One housing holds the air cylinder and linkage that drive a vacuum gate. It lies between chambers 60 mm apart; keep 5 mm off both. Origin: centre of its front face; the rest lies toward −x.
- Piston: 40 mm bore, x −42 to −116; 10 mm rod rearward. Front cap 41.5x42, rim 44x2.
- Gate shafts at y ±42: bushes 16 outside, x −35 to −75; sleeves 36x34 in front.
- Racks: 12 thick, x −215 to −129, backs y ±68; M5 clamps at x −161, −136; M10 adjusters at y ±61.5 take 1,500 N each and shift the racks ±0.7.
- Front: M5 studs (±57.5, ±16.5), M4 (±69, 0), 5 mm dowels (69, 11), (−69, −11).
- Switch plate on z 18.5, M3 at x −228.5, −125.5, y 15.
- Two G1/8 ports, M5 helium port, 16 mm signal socket rearward at y 37.5.

6 bar, 10 to 60 °C, greased. 300 yearly.

Cylinder and shaft guides must stay parallel, so I make them in one 6061-T6 block, 236 x 154 x 48 mm, and bore them all from the front. At 48 mm thick it stays 6 mm from each chamber.

The 40 mm bore leaves 4 mm of wall, less the 2 mm recesses for the covers. The cylinder's thinnest wall is 1.25 mm, beside the cap; 0.6 x 20.75 / 1.25 gives 10 MPa at 6 bar. Leads at the bore's mouths spare the O-rings.

Behind the cylinder the block is milled out from both faces for the linkage. Each rack rests on a shelf 6 mm wide, which keeps its teeth square while it is shifted. The clamp screws pass through slots 6.5 mm long for that. The signal socket's hole has a flat, so it cannot turn and twist its wires.

Hard anodising gives the honed cylinder a surface that wears well; threads, dowel holes and bush seats are masked.

CAD program (CadQuery, mm):

```python
"""Housing."""

import math
import cadquery as cq

# x direction and normal of a workplane that faces the way given
FACING = {
    "+x": ((0, 1, 0), (1, 0, 0)),
    "-x": ((0, 1, 0), (-1, 0, 0)),
    "+y": ((1, 0, 0), (0, 1, 0)),
    "-y": ((1, 0, 0), (0, -1, 0)),
    "+z": ((1, 0, 0), (0, 0, 1)),
    "-z": ((1, 0, 0), (0, 0, -1)),
}
SIDES = (1, -1)
G18 = 9.73  # G1/8 pipe thread
PITCH = {3: 0.5, 4: 0.7, 5: 0.8, 6: 1, 10: 1.5, 16: 1.5, G18: 0.907}
RAMP = math.tan(math.radians(30))  # slope of every lead-in


def at(x, y, z, facing="+z"):
    """A place whose own z axis points the way given."""
    return cq.Plane((x, y, z), *FACING[facing])


EDGE = 0.5
SHAFT_Y = 42
VENT_D = 2
HOUSING_L, HOUSING_W, HOUSING_H, WALL = 236, 154, 48, 9
HOUSING_THREAD = 12
RELIEF_X, RELIEF_Y, RELIEF_DEEP = (-20, 7), (14, 44), 4
COVER_X, COVER_W, COVER_T, COVER_R, COVER_PLAY = (-233, -30), 148, 2, 3.5, 0.2
COVER_HOLES = [(x, s * 68) for x in (-228, -52) for s in SIDES]
COVER_THREAD = 7
ROOM_X0, ROOM_X1, ROOM_Y, ROOM_R = -224, -77, HOUSING_W / 2 - WALL, 5.5  # room for the linkage
NOSE_X, NOSE_Y, WEB_X, WEB_Z = -131, 24, -101, -10.5  # cylinder block; web that carries its air passage
HOUSING_SCREWS = [at(0, s * 69, 0, "+x") for s in SIDES]
TIE_ROD_HOLE = 5.5
TIE_RODS = [at(0, s * 57.5, t * 16.5, "+x") for t in SIDES for s in SIDES]
PEG_FIT = 5.03
PEG_DEEP = 8
PEGS = [at(0, s * 69, s * 11, "+x") for s in SIDES]
BUSH_D = 16
GUIDE_L = 40
TUBE_D = 36
TUBE_BORE = 28
SEAT_DEEP = 34
RECESS_DEEP = 35
BREATHERS = [at(0, s * (SHAFT_Y + 12), 0, "+x") for s in SIDES]
BORE = 40
STROKE = 55
ROD_D = 10
CAP_D = 41.5
CAP_L = 42
CAP_RIM = (44, 2)
PISTON_L = 19
GLAND_W = 3.3
ROD_GLAND_D = ROD_D + 4
ROD_BUSH_L = 9
LEAD_IN = 0.7
BORE_L = CAP_L + PISTON_L + STROKE
MOUTHS = [(CAP_D, CAP_RIM[1]), (BORE, CAP_L)]
PASSAGE_D, PORT_THREAD, TEST_THREAD = 3, 8, 6
PORTS = [at(x, HOUSING_W / 2, z, "+y") for x, z in ((3 - CAP_L, -11), (2 - BORE_L, -16))]  # to open, to shut
TEST_PORT = at(-62, HOUSING_W / 2, 0, "+y")
RACK_H = 12
RACK_SCREW_X, RACK_SLOT, RACK_SINK = (-161, -136), (6.5, 5.3), (13, 6)
SHELF_Y, SHELF_Z = ROOM_Y - 6, -RACK_H / 2  # each rack is set along a shelf, which keeps its teeth square to the sector
RACK_SCREWS = [at(x, s * HOUSING_W / 2, 0, way) for s, way in ((1, "+y"), (-1, "-y")) for x in RACK_SCREW_X]
ADJUSTERS = [at(-HOUSING_L, s * 61.5, 0, "-x") for s in SIDES]
BAR_X = (-233, -121)
BAR_Y = (8, 34)
BAR_Z = 18.5
BAR_THREAD = 5.3
BAR_SCREWS = [at(x + s * 4.5, 15, BAR_Z) for x, s in zip(BAR_X, SIDES)]
SOCKET_Y, SOCKET_D, SOCKET_FLAT, SOCKET_PLAY, PANEL_T = 37.5, 16, 7, 0.1, 4  # a flat in the hole keeps it from turning and twisting its wires
SOCKET_SINK = (28, HOUSING_L + ROOM_X0 - PANEL_T)  # takes the socket spanner for the nut
SOCKET_MOUTH = at(-HOUSING_L, SOCKET_Y, 0, "-x")


def rect(x0, x1, y0, y1, r=0):
    """Corners (x, y, radius) of a rectangle, anticlockwise."""
    (x0, x1), (y0, y1) = sorted((x0, x1)), sorted((y0, y1))
    return [(x0, y0, r), (x1, y0, r), (x1, y1, r), (x0, y1, r)]


def band(x0, x1, length, r=0):
    """A rectangle that lies evenly about y = 0."""
    return rect(x0, x1, -length / 2, length / 2, r)


def both_ends(half):
    """Completes the corners of the +y half by their mirror image."""
    return [(x, -y, r) for x, y, r in reversed(half)] + half


ROOM_FRONT = [(NOSE_X, NOSE_Y, ROOM_R), (ROOM_X1, NOSE_Y, ROOM_R), (ROOM_X1, ROOM_Y, ROOM_R)]
ROOM = both_ends(ROOM_FRONT + [(ROOM_X0, ROOM_Y, ROOM_R)])
LOWER_ROOM = both_ends(ROOM_FRONT + [(WEB_X, ROOM_Y, ROOM_R), (WEB_X, SHELF_Y, 0), (ROOM_X0, SHELF_Y, ROOM_R)])
ROOM_OPENINGS = [band(ROOM_X0, NOSE_X, 2 * SHELF_Y, ROOM_R)] + [rect(WEB_X, ROOM_X1, s * NOSE_Y, s * ROOM_Y, ROOM_R) for s in SIDES]
COVER_SEAT = band(COVER_X[0] - COVER_PLAY, COVER_X[1] + COVER_PLAY, COVER_W + 2 * COVER_PLAY, COVER_R)
RELIEFS = [rect(*RELIEF_X, s * RELIEF_Y[0], s * RELIEF_Y[1], COVER_R) for s in SIDES]
BAR_SEAT = rect(*[v - s * COVER_PLAY for ends in (BAR_X, BAR_Y) for v, s in zip(ends, SIDES)], COVER_R)
SOCKET_SIDE = [(-SOCKET_FLAT - SOCKET_PLAY, 5), (SOCKET_D / 2 + SOCKET_PLAY, SOCKET_D / 2)]
SOCKET_HOLE = [(SOCKET_Y + s * (SOCKET_D / 2 + SOCKET_PLAY), z, r) for s in SIDES for z, r in SOCKET_SIDE[::s]]  # y, z; its flat lies below


def prism(plane, corners, depth):
    """Extrudes an outline from a plane and rounds its corners."""
    body = cq.Workplane(plane).polyline([c[:2] for c in corners]).close().extrude(depth)
    for x, y, r in corners:
        if r:
            middle = plane.toWorldCoords((x, y, depth / 2)).toTuple()
            body = body.edges(cq.selectors.NearestToPointSelector(middle)).fillet(r)
    return body


def layer(corners, z0, z1):
    """Extrudes an outline from z0 to z1."""
    return prism(at(0, 0, z0), corners, z1 - z0)


def holes(places, *steps):
    """The tool that sinks steps (diameter, depth) at each place."""
    tool = cq.Workplane()
    for place in places:
        for d, depth in steps:
            tool = tool.union(cq.Workplane(place).circle(d / 2).extrude(-depth))
    return tool


def tapped(d, depth):
    """Steps of a blind tapped hole: the thread, and its core hole two pitches deeper."""
    return (d, depth), (round(d - PITCH[d], 1), depth + 2 * PITCH[d])


def reamed(d, depth):
    """Steps of a blind reamed seat: the reamer stops short of the drilled floor."""
    return (d, depth - 0.5), (round(d - (0.5 if d > 13 else 0.2), 1), depth)


ROD_SEATS = {"bush": reamed(BUSH_D, BORE_L + ROD_BUSH_L), "seal": reamed(ROD_GLAND_D, BORE_L + ROD_BUSH_L + GLAND_W)}
ROD_OUTLET = (ROD_D + 0.3, -NOSE_X)
GUIDE_STEPS = [(TUBE_D, SEAT_DEEP), (TUBE_BORE, RECESS_DEEP), (BUSH_D, RECESS_DEEP + GUIDE_L), (BUSH_D - 1, -ROOM_X1)]
COVER_Z = HOUSING_H / 2 - COVER_T
COVERS = [(COVER_Z, "+z"), (-COVER_Z, "-z")]

housing = (
    layer(band(-HOUSING_L, 0, HOUSING_W, 1), -HOUSING_H / 2, HOUSING_H / 2)
    .faces("|Z")
    .edges()
    .chamfer(EDGE)
)
for side in SIDES:
    housing = housing.cut(layer(COVER_SEAT, side * COVER_Z, side * HOUSING_H / 2))
for corners in RELIEFS:
    housing = housing.cut(layer(corners, HOUSING_H / 2 - RELIEF_DEEP, HOUSING_H / 2))
housing = housing.cut(layer(ROOM, SHELF_Z, COVER_Z)).cut(layer(LOWER_ROOM, WEB_Z, SHELF_Z))
for corners in ROOM_OPENINGS:
    housing = housing.cut(layer(corners, -COVER_Z, WEB_Z))
housing = housing.cut(layer(BAR_SEAT, BAR_Z, COVER_Z))
housing = housing.cut(
    holes([at(0, 0, 0, "+x")], CAP_RIM, (CAP_D, CAP_L), (BORE, BORE_L), *ROD_SEATS["bush"], *ROD_SEATS["seal"], ROD_OUTLET)
)
for d, depth in MOUTHS:  # lead-ins for the O-rings
    housing = housing.cut(
        cq.Workplane(
            obj=cq.Solid.makeCone(d / 2 + LEAD_IN, d / 2, LEAD_IN / RAMP, cq.Vector(-depth, 0, 0), cq.Vector(-1, 0, 0))
        )
    )
housing = (
    housing.cut(holes([at(0, s * SHAFT_Y, 0, "+x") for s in SIDES], *GUIDE_STEPS))
    .cut(holes(BREATHERS, (PASSAGE_D, 2 - ROOM_X1)))
    .cut(holes(HOUSING_SCREWS, *tapped(4, HOUSING_THREAD)))
    .cut(holes(TIE_RODS, (TIE_ROD_HOLE, -ROOM_X1)))
    .cut(holes(PEGS, *reamed(PEG_FIT, PEG_DEEP + 0.5)))
    .cut(holes(PORTS, *tapped(G18, PORT_THREAD), (PASSAGE_D, HOUSING_W / 2)))
    .cut(holes([TEST_PORT], *tapped(5, TEST_THREAD), (VENT_D, HOUSING_W / 2 - BREATHERS[0].origin.y)))
    .cut(holes(RACK_SCREWS, RACK_SINK))
)
for place in RACK_SCREWS:
    housing = housing.cut(cq.Workplane(place).slot2D(*RACK_SLOT).extrude(-WALL))
housing = (
    housing.cut(holes(ADJUSTERS, (10, HOUSING_L + ROOM_X0 + ROOM_R)))
    .cut(holes([SOCKET_MOUTH], SOCKET_SINK))
    .cut(prism(cq.Plane.named("YZ", (ROOM_X0, 0, 0)), SOCKET_HOLE, -PANEL_T))
    .cut(holes([at(x, y, z, way) for z, way in COVERS for x, y in COVER_HOLES], *tapped(3, COVER_THREAD)))
    .cut(holes(BAR_SCREWS, *tapped(3, BAR_THREAD)))
)

result = housing
```
